- Design the emergency-stop plate on top of a robotic mower. Pressing it anywhere must stop the machine.
- Datum: the console's floor is z 0; the hinge line is y 0; forward is negative; x 0 is the middle.
- Hinge: two open forks at x ±34.4 to 37 take 4 mm journals, centred at z 4, and are capped from above.
- Opening in the panel above: a half oval 86 wide, its straight edge near y -14 and its front near y -56. The panel's underside round it is at z 6; its top slopes from z 14 at the straight edge to z 11 at the front.
- Two return springs, 9.5 across and 8.1 inside, stand on the floor at (±22, -29). Each pushes with 3 to 4 N, at 19.5 mm long with the plate up and 17.5 mm with it down.
- A sensor under the floor reads a 6 × 3 magnet at (0, -39), which must sink by 2.5 to 3 mm.
- Force to stop: at most 20 N anywhere. Palm blow: 150 N.
- Outdoors, found at a glance. 20,000 a year.

The plate must respond to a push at any point, yet a blow of the palm must not break its small hinge.

It is moulded in red ASA with 2 mm walls. Two arms carry the journals behind the visible plate, so even its rear edge lies 14 mm ahead of the hinge. There the springs ask 2 × 3.4 × 29 / 14 = 14 N; at the front it is under 4 N.

The front lip is 57 mm from the hinge and drops 4 mm, which turns the plate by 4°. The magnet then sinks 39 × sin 4° = 2.7 mm.

At the end of travel the nose and two heels land on the floor together. The heels measure 6 × 2 mm each, so 150 N on them alone is about 6 MPa, and a blow between these three points leaves the arms unloaded.

A lip under the panel keeps the plate in. Hollow posts seat the springs, and all walls draw in one direction.

The part in CadQuery (millimetres):

```python
"""Stop paddle, placed as in the mower: the console's floor lies at z 217.5 and the hinge line at y -17."""

import math
import cadquery as cq

DRAFT = 1
FINE_DRAFT = 0.6
UP = (0, 0, 1)
DOWN = (0, 0, -1)
GLUE_PLAY = 0.1
SMALL_MAGNET = (6, 3)
CONSOLE_FLOOR = 217.5
PADDLE_Y, PADDLE, PADDLE_TOP, PADDLE_TRAVEL, PADDLE_WALL = -31, (42.5, 41), 239, 4, 2
PADDLE_SEATS, PADDLE_MAGNET, PADDLE_LIP_W, PADDLE_REACH = ((-22, -46), (22, -46)), (0, -56), 1.7, 0.6  # the magnet's south pole looks down; reach: room for the swing
PADDLE_PIVOT_Y, PADDLE_ARM_X, TRUNNION_D, CRADLE_X = -17, (31.5, 34), 4, (34.4, 37)  # the paddle's hinge lies behind it, under the panel
PADDLE_HEEL_X, PADDLE_HEEL_Y = (37, 43), (-32.5, -30.5)  # two heels land on the console's floor together with the nose, so the hinge takes no blow
PADDLE_FOOT = CONSOLE_FLOOR + PADDLE_TRAVEL
PADDLE_LIP = PADDLE_FOOT + 2
PADDLE_NOSE = PADDLE_Y - PADDLE[1] - PADDLE_LIP_W - PADDLE_REACH
PADDLE_SWING = math.degrees(math.asin(PADDLE_TRAVEL / (PADDLE_PIVOT_Y - PADDLE_NOSE)))


def tan(degrees):
    return math.tan(math.radians(degrees))


def peg(at, way, length, d, draft=DRAFT):
    """A round boss or core pin: d across at its root, and tapering by the draft."""
    if draft:
        return cq.Solid.makeCone(d / 2, d / 2 - length * tan(draft), length, cq.Vector(*at), cq.Vector(*way))
    return cq.Solid.makeCylinder(d / 2, length, cq.Vector(*at), cq.Vector(*way))


def slab(x0, x1, y0, y1, start, end):
    """A rectangular block, full size at start and drafted toward end."""
    inset = abs(end - start) * tan(DRAFT)
    return (
        cq.Workplane("XY", origin=((x0 + x1) / 2, (y0 + y1) / 2, start))
        .rect(x1 - x0, y1 - y0)
        .workplane(offset=end - start)
        .rect(x1 - x0 - 2 * inset, y1 - y0 - 2 * inset)
        .loft(ruled=True)
    )


def oval(y, half_axes, start, end, grow=0):
    a, b = half_axes[0] + grow, half_axes[1] + grow
    inset = abs(end - start) * tan(DRAFT)
    return (
        cq.Workplane("XY", origin=(0, y, start))
        .ellipse(a, b)
        .workplane(offset=end - start)
        .ellipse(a - inset, b - inset)
        .loft(ruled=True)
    )


def paddle_shape(grow, start, end, reach=0):
    """The paddle's half oval, grown by that much at start, and by reach more in front."""
    return oval(PADDLE_Y, (PADDLE[0], PADDLE[1] + reach), start, end, grow).intersect(
        slab(-60, 60, -90, PADDLE_Y + grow, start, end)
    )


foot, ceiling, (inner, outer) = PADDLE_FOOT, PADDLE_TOP - PADDLE_WALL, PADDLE_ARM_X

paddle = (
    paddle_shape(0.1, foot, PADDLE_TOP)
    .faces(">Z").edges().chamfer(0.8)
    .union(paddle_shape(PADDLE_LIP_W, foot, PADDLE_LIP, PADDLE_REACH))  # lip under the panel
)

arm = slab(inner, outer, PADDLE_Y - 1, PADDLE_PIVOT_Y + 1, foot, foot + 5)
trunnion = peg((inner + 0.3, PADDLE_PIVOT_Y, foot), (1, 0, 0), CRADLE_X[1] - inner, TRUNNION_D, 0)
arm = arm.union(trunnion)

# the sole lies on the console's floor when the paddle is down
sole = cq.Plane(origin=(0, PADDLE_NOSE, foot), xDir=(1, 0, 0), normal=(0, tan(PADDLE_SWING), 1))
heel = slab(*PADDLE_HEEL_X, *PADDLE_HEEL_Y, foot, CONSOLE_FLOOR).intersect(
    cq.Workplane(sole).rect(200, 200).extrude(20)
)

for piece in (arm, heel):
    paddle = paddle.union(piece).union(piece.mirror("YZ"))

paddle = (
    paddle.cut(paddle_shape(-PADDLE_WALL, foot, ceiling))
    .union(cq.Workplane(obj=peg((*PADDLE_MAGNET, ceiling), DOWN, ceiling - foot, 9.4, FINE_DRAFT)))
)

# inside corners: round the ceiling and the magnet's boss, and up both ends of the back wall
ceiling_edges = cq.selectors.BoxSelector((-41, -75, ceiling - 0.5), (41, -32, ceiling + 0.5))
wall_corners = cq.selectors.BoxSelector((-41, -34, foot + 6), (41, -32, ceiling + 0.5))
paddle = paddle.edges(ceiling_edges + wall_corners).fillet(PADDLE_WALL / 2)

for p in PADDLE_SEATS:
    paddle = paddle.union(
        cq.Workplane(obj=peg((*p, ceiling), DOWN, ceiling - foot - 2, 7.4, FINE_DRAFT))
    )  # the springs seat round their roots
    paddle = paddle.cut(cq.Workplane(obj=peg((*p, foot + 2), UP, ceiling - foot - 2, 4.6, 0.5)))

paddle = (
    paddle.cut(cq.Workplane(obj=peg((*PADDLE_MAGNET, foot), UP, SMALL_MAGNET[1], SMALL_MAGNET[0] + GLUE_PLAY, 0)))
    .cut(cq.Workplane(obj=peg((*PADDLE_MAGNET, foot), UP, ceiling - foot, 4.8, 0.5)))
)

result = paddle
```
